Design the top cover of a steering servo that runs in mud and splashes; 1,500 are needed a year. It closes the gear room and carries the upper ends of three shafts. Sizes in mm from the output axis, z from the servo's base.

- Case below: 20 x 40, y -30 to 10, joint gasket up to z 31.2, round-ended spigot 18.6 wide up to z 32. M2 cap screws at x ±8.1, y 8.1 and -28.1.
- Output shaft: 6 across, in a 6 x 10 x 2.5 bearing whose underside is at z 34.9; up to 248 N. A 6 x 1 O-ring seals it above the bearing.
- 2 mm pins at y -10.75 and -19.75, in 4 x 2.5 bushes from z 34.7.
- Gears: 17.1 across on the output, up to z 32.2; 14.5 across at y -10.75, up to z 34.6.
- A 2.5 stop pin on the output wheel, at radius 5.6 and up to z 34.6, must be stopped 88 degrees either side of +y, with 402 N.
- The horn turns at z 39.2.

Bearing, bushes, seal and stop must all lie true to one another, which suits a cover milled from 6061 and anodised. It is worked from inside and outside, and is 7.3 mm high without its collar.

Inside, the room steps in with the gears: 17.4 mm wide up to z 32.6, then narrower up to 34.9. A pocket beyond that leaves bosses 5.6 mm across round the two bushes. An arc slot 3 mm wide catches the stop pin at its two ends.

The O-ring's groove is 7.65 mm across, which squeezes the 1 mm cord by 17%. A 20 degree lead-in with rounded edges lets the ring in uncut. The groove ends at z 38.55, just above the cover's flat top, so a collar 0.5 mm high closes it with 0.45 mm of metal. The horn still clears the collar by 0.2 mm. Screw heads sink into recesses 2.3 mm deep.

The model, in CadQuery:

```python
"""Cover."""

import math
import cadquery as cq

WIDTH, LENGTH, HEIGHT, CORNER_R = 20, 40, 38.5, 1.7
CENTRE_Y = -10  # the case's middle, from the output axis
SEAM = 0.4
CASE_TOP = 30.8
COVER_LOW = CASE_TOP + SEAM
LIP_R = 9.3
LIP_TOP = 32
LIP_PLAY = 0.03
SCREW_INSET = 1.9
RECESS_D = 4.3
COVER_RECESS = 2.3
M2_CLEAR = 2.2
CORNERS = [(i * (WIDTH / 2 - SCREW_INSET), CENTRE_Y + j * (LENGTH / 2 - SCREW_INSET)) for j in (-1, 1) for i in (-1, 1)]
COVER_BEVEL, COVER_ROUND, COLLAR_D, COLLAR_H, RING_STEP_D, RING_STEP_H = 0.7, 3, 13.4, 0.5, 15.4, 0.2
STAGE_1 = (0.3, 9, 51, 1)
STAGE_4 = (0.5, 10, 33, 4.4)
LIGHT_PRESS = 0.01
CENTRE_PIN_Y = -STAGE_4[0] * (STAGE_4[1] + STAGE_4[2]) / 2
MOTOR_Y = CENTRE_PIN_Y - STAGE_1[0] * (STAGE_1[1] + STAGE_1[2]) / 2
THRUST_T = 0.2
DECK_Z, GEAR_ROOM_R = 24.6, 8.7
FIRST_PINION_L = 2.8
UPPER_PINION_L = 6.8
FIRST_Z = DECK_Z + THRUST_T
UPPER_Z = FIRST_Z + FIRST_PINION_L + THRUST_T
TRAIN_TOP = UPPER_Z + UPPER_PINION_L
BUSH_D, BUSH_L, BUSH_BOSS_D, END_FLOAT = 4, 2.5, 5.6, 0.1
WHEEL_ROOF, TRAIN_ROOF, POCKET_ROOF, POCKET_R = 32.6, 34.9, 37.3, 7.7
UPPER_BEARING = (6, 10, 2.5, 7)  # MR106, shielded: bore, outside, width and inner ring
UPPER_SEAT_D = UPPER_BEARING[1] - LIGHT_PRESS / 2  # light press fit
SHAFT_HOLE = 6.2
SEAL_GROOVE_D = 7.65
SEAL_GROOVE_W = 1.15
SEAL_LEAD_L, SEAL_LEAD_ANGLE, SEAL_LEAD_R = 0.55, 20, 0.2  # the groove's lead-in to ISO 3601-2, whose mouth is wider than the free O-ring
SEAL_MOUTH_D = SEAL_GROOVE_D + 2 * SEAL_LEAD_L * math.tan(math.radians(SEAL_LEAD_ANGLE))
STOP_R = 5.6
STOP_PIN_D = 2.5
STOP_SLOT_W = 3
STOP_ANGLE = 88


def obround(radius, roof, near=2 * CENTRE_Y, far=0):
    """Two half circles on the case's centre line, and the band between them."""
    return (
        cq.Workplane("XY")
        .center(0, (near + far) / 2)
        .slot2D(far - near + 2 * radius, 2 * radius, 90)
        .extrude(roof)
    )


def roof_pocket():
    """What is milled out of the cover's roof, round the bosses of the two bushes."""
    boss_r = BUSH_BOSS_D / 2
    channel = POCKET_R - boss_r
    middle, end = POCKET_R - channel / 2, CENTRE_PIN_Y + channel / 2
    return (
        cq.Workplane("XY")
        .moveTo(POCKET_R, CENTRE_PIN_Y)
        .threePointArc((middle, end), (boss_r, CENTRE_PIN_Y))
        .threePointArc((0, CENTRE_PIN_Y - boss_r), (-boss_r, CENTRE_PIN_Y))
        .threePointArc((-middle, end), (-POCKET_R, CENTRE_PIN_Y))
        .lineTo(-POCKET_R, MOTOR_Y)
        .threePointArc((0, MOTOR_Y - POCKET_R), (POCKET_R, MOTOR_Y))
        .close()
        .moveTo(0, MOTOR_Y)
        .circle(boss_r)
        .extrude(POCKET_ROOF)
    )


def stop_sweep():
    """Half the arc of the stop recess: the pin meets its ends at STOP_ANGLE."""
    return STOP_ANGLE - math.degrees((STOP_SLOT_W - STOP_PIN_D) / 2 / STOP_R)


def stop_recess():
    sweep = math.radians(stop_sweep())
    sin, cos = math.sin(sweep), math.cos(sweep)
    inner, outer, cap = STOP_R - STOP_SLOT_W / 2, STOP_R + STOP_SLOT_W / 2, STOP_SLOT_W / 2
    cap_x, cap_y = STOP_R * sin + cap * cos, STOP_R * cos - cap * sin
    return (
        cq.Workplane("XY")
        .moveTo(outer * sin, outer * cos)
        .threePointArc((0, outer), (-outer * sin, outer * cos))
        .threePointArc((-cap_x, cap_y), (-inner * sin, inner * cos))
        .threePointArc((0, inner), (inner * sin, inner * cos))
        .threePointArc((cap_x, cap_y), (outer * sin, outer * cos))
        .close()
        .extrude(TRAIN_ROOF)
    )


cover = (
    cq.Workplane("XY", origin=(0, CENTRE_Y, COVER_LOW))
    .box(WIDTH, LENGTH, HEIGHT - COVER_LOW, centered=(True, True, False))
    .edges("|Z")
    .fillet(CORNER_R)
)

# Bevels along the sides and the far end, a round across the near end
across = (
    cq.Workplane("XY")
    .box(WIDTH, 2 * LENGTH, HEIGHT, centered=(True, True, False))
    .edges("|Y and >Z")
    .chamfer(COVER_BEVEL)
)
along = (
    cq.Workplane("XY", origin=(0, CENTRE_Y, 0))
    .box(2 * WIDTH, LENGTH, HEIGHT, centered=(True, True, False))
    .edges("|X and >Z and <Y")
    .fillet(COVER_ROUND)
    .edges("|X and >Z and >Y")
    .chamfer(COVER_BEVEL)
)
cover = cover.intersect(across).intersect(along)

# Collar round the output, on a bevelled ring
collar = (
    cq.Workplane("XZ", origin=(0, 0, HEIGHT))
    .polyline([
        (0, 0),
        (RING_STEP_D / 2, 0),
        (RING_STEP_D / 2 - RING_STEP_H, RING_STEP_H),
        (COLLAR_D / 2, RING_STEP_H),
        (COLLAR_D / 2, COLLAR_H),
        (0, COLLAR_H),
    ])
    .close()
    .revolve(360, (0, 0, 0), (0, 1, 0))
)
cover = cover.union(collar)

# Rebate, gear room and roof pocket
cover = (
    cover.cut(obround(LIP_R + LIP_PLAY, LIP_TOP))
    .cut(obround(GEAR_ROOM_R, WHEEL_ROOF))
    .cut(obround(POCKET_R, TRAIN_ROOF, MOTOR_Y, CENTRE_PIN_Y))
    .cut(roof_pocket())
    .cut(stop_recess())
)

# Seats for bearing and bushes, and the shaft's hole
seat_top = TRAIN_ROOF + UPPER_BEARING[2]
for d, top in ((UPPER_SEAT_D, seat_top), (SHAFT_HOLE, HEIGHT + COLLAR_H)):
    cover = cover.cut(cq.Workplane("XY").circle(d / 2).extrude(top))
bushes = (
    cq.Workplane("XY")
    .pushPoints([(0, CENTRE_PIN_Y), (0, MOTOR_Y)])
    .circle(BUSH_D / 2)
    .extrude(TRAIN_TOP + END_FLOAT + BUSH_L)
)
cover = cover.cut(bushes)

# The shaft seal's groove, behind a lead-in with both its edges rounded
lead_in, groove_top = [(SEAL_MOUTH_D / 2, seat_top), (SEAL_GROOVE_D / 2, seat_top + SEAL_LEAD_L)], seat_top + SEAL_GROOVE_W
groove = (
    cq.Sketch()
    .polygon([
        (0, TRAIN_ROOF),
        (UPPER_SEAT_D / 2, TRAIN_ROOF),
        (UPPER_SEAT_D / 2, seat_top),
        *lead_in,
        (SEAL_GROOVE_D / 2, groove_top),
        (0, groove_top),
        (0, TRAIN_ROOF),
    ])
    .vertices(cq.selectors.BoxSelector(
        (SEAL_GROOVE_D / 2 - 0.1, seat_top - 0.1, -1),
        (SEAL_MOUTH_D / 2 + 0.1, seat_top + SEAL_LEAD_L + 0.1, 1),
    ))
    .fillet(SEAL_LEAD_R)
    .reset()
)
cover = cover.cut(cq.Workplane("XZ").placeSketch(groove).revolve(360, (0, 0, 0), (0, 1, 0)))

cover = (
    cover.copyWorkplane(cq.Workplane("XY", origin=(0, 0, HEIGHT)))
    .pushPoints(CORNERS)
    .cboreHole(M2_CLEAR, RECESS_D, COVER_RECESS)
)

result = cover
```
